Carry the rotor of a stepper motor and bring its torque out. Distances are from the motor's mounting face.

- Output end: 14 mm h6, reaching 32 mm ahead, with a DIN 6885 key 5 x 5 x 25 mm.
- Two bearings of 15 mm bore: one from 1.5 to 12.5 mm behind the face, one from 98 to 109 mm behind. Both are pressed on; the front one takes the thrust, so it is set with retaining compound too.
- The rotor pack lies from 19.5 to 93.5 mm behind: four toothed iron cores of 17 mm bore and two ring magnets of 17.4 mm bore, pushed on from the rear. A tab in each core's bore, 3 mm wide with its tip at 7.75 mm radius, sets its angle in line with the key.
- A spacer 4.5 mm long stands against the inner side of each bearing; the rear one also touches the pack.
- The cores at a magnet's two faces have opposite polarity, and the shaft must not link them magnetically.
- Loads: 8.5 N m; 290 N across, 16 mm ahead of the face; 225 N along, either way.
- 50,000 a year.

The magnets rule out ordinary steel, so the shaft is non-magnetic stainless 303, turned from bar. The worst section is the keyway. Taken as an 11 mm round, it sees 25 MPa in bending and 33 MPa in torsion, about 62 MPa together.

The cores seat on a straight knurl 17.04 mm over its crests, 0.04 mm over their bore. A 1.8 mm cone leads them on, and an 18.5 mm collar, 2.5 mm wide, stops them. A groove 3.02 mm wide runs along the seat for the tabs. Its floor lies at 7.65 mm radius, just above the journal, so the tabs pass over the journal untouched.

The journals are ground to 15 k5 and the output end to h6, between centre holes left in both ends. Undercuts 0.2 mm deep give the wheel its run-out at the shoulders. The keyway is 3 mm deep and begins 2.5 mm from the end.

The model, in CadQuery:

```python
"""Shaft. z runs along its axis toward the output end, from the motor's rear face; the mounting face is at z = 116, and the key is on the +y side."""

import math
import cadquery as cq

REAR_LENGTH = 18
STACK_LENGTH = 83
FRONT_LENGTH = 15
SHAFT_D = 14  # h6
SHAFT_OUT = 32
KEY_WIDTH = 5
KEYWAY_WIDTH = KEY_WIDTH - 0.02  # P9
KEY_LENGTH = 25
KEY_DEPTH = 3
KEY_SETBACK = 2.5  # from the shaft's end
INDEX_WIDTH = 3
INDEX_R = 7.75
CORE_LENGTH = 16.5
MAGNET_THICKNESS = 4
SEAT_D = 17
SEAT_GRIP = 0.04  # over the cores' bore; the straight knurl on it is drawn smooth
SEAT_LEAD_IN = 1.8  # length of the cone that leads the cores onto it
INDEX_GROOVE_WIDTH, INDEX_GROOVE_R = INDEX_WIDTH + 0.02, INDEX_R - 0.1  # along the seat, for the cores' tabs
COLLAR_D = 18.5
COLLAR_WIDTH = 2.5
SPACER_LENGTH = 4.5
BEARING_BORE = 15  # 6202
JOURNAL_D = BEARING_BORE + 0.005  # k5: a C3 bearing keeps about 11 um of clearance cold and 7 hot
BEARING_WIDTH = 11
LEAD_IN = 0.5  # chamfer on the shaft's steps, and flare of the index groove's mouth
UNDERCUT_WIDTH, UNDERCUT_DEPTH = 0.8, 0.2  # run-out grooves at the shaft's shoulders
CENTRE_D = 3  # centre holes
STACK_END = REAR_LENGTH + STACK_LENGTH
FLANGE_Z = STACK_END + FRONT_LENGTH
MAGNET_STACK = 2 * CORE_LENGTH + MAGNET_THICKNESS
ROTOR_Z = REAR_LENGTH + STACK_LENGTH / 2 - MAGNET_STACK
ROTOR_END = ROTOR_Z + 2 * MAGNET_STACK
REAR_BEARING_Z = ROTOR_Z - SPACER_LENGTH - BEARING_WIDTH
FRONT_BEARING_Z = ROTOR_END + COLLAR_WIDTH + SPACER_LENGTH
SHAFT_END = FLANGE_Z + SHAFT_OUT
JOURNAL_END = FRONT_BEARING_Z + BEARING_WIDTH + LEAD_IN
KEY_Z = SHAFT_END - KEY_SETBACK - KEY_LENGTH / 2


def tan(degrees):
    return math.tan(math.radians(degrees))


COLLAR_END = ROTOR_END + COLLAR_WIDTH
SHAFT_UNDERCUTS = [ROTOR_Z - SEAT_LEAD_IN - UNDERCUT_WIDTH, COLLAR_END]  # where each begins
INDEX_FLANK = [(INDEX_GROOVE_WIDTH / 2 + LEAD_IN, ROTOR_Z - SEAT_LEAD_IN), (INDEX_GROOVE_WIDTH / 2, ROTOR_Z), (INDEX_GROOVE_WIDTH / 2, COLLAR_END)]


def shaft_profile(stock=0.0):
    """Radius and z along the shaft; stock is left on the three diameters that are ground."""
    journal, seat, collar, end = JOURNAL_D / 2 + stock, (SEAT_D + SEAT_GRIP) / 2, COLLAR_D / 2, SHAFT_D / 2 + stock
    lead = LEAD_IN + stock
    return [(journal - lead, REAR_BEARING_Z), (journal, REAR_BEARING_Z + lead), (journal, ROTOR_Z - SEAT_LEAD_IN), (seat, ROTOR_Z),
            (seat, ROTOR_END), (collar, ROTOR_END), (collar, COLLAR_END), (journal, COLLAR_END), (journal, JOURNAL_END),
            (end, JOURNAL_END + 2 * LEAD_IN), (end, SHAFT_END - lead), (end - lead, SHAFT_END)]


centre = CENTRE_D / 2
shaft = (
    cq.Workplane("XZ")
    .polyline([(0, REAR_BEARING_Z + centre / tan(30)), (centre, REAR_BEARING_Z), *shaft_profile(),
               (centre, SHAFT_END), (0, SHAFT_END - centre / tan(30))])
    .close()
    .revolve(360, (0, 0, 0), (0, 1, 0))
)
for z in SHAFT_UNDERCUTS:
    shaft = shaft.cut(
        cq.Workplane("XY", origin=(0, 0, z))
        .circle(JOURNAL_D / 2 + UNDERCUT_DEPTH)
        .circle(JOURNAL_D / 2 - UNDERCUT_DEPTH)
        .extrude(UNDERCUT_WIDTH)
    )

# DIN 6885 keyway
keyway = (
    cq.Workplane("XZ", origin=(0, SHAFT_D / 2, KEY_Z))
    .slot2D(KEY_LENGTH, KEYWAY_WIDTH, 90)
    .extrude(KEY_DEPTH)
)

# index groove, in line with the keyway
index_groove = (
    cq.Workplane("XZ", origin=(0, INDEX_GROOVE_R, 0))
    .polyline(INDEX_FLANK + [(-x, z) for x, z in INDEX_FLANK[::-1]])
    .close()
    .extrude(-COLLAR_D)
)

result = shaft.cut(keyway).cut(index_groove)
```
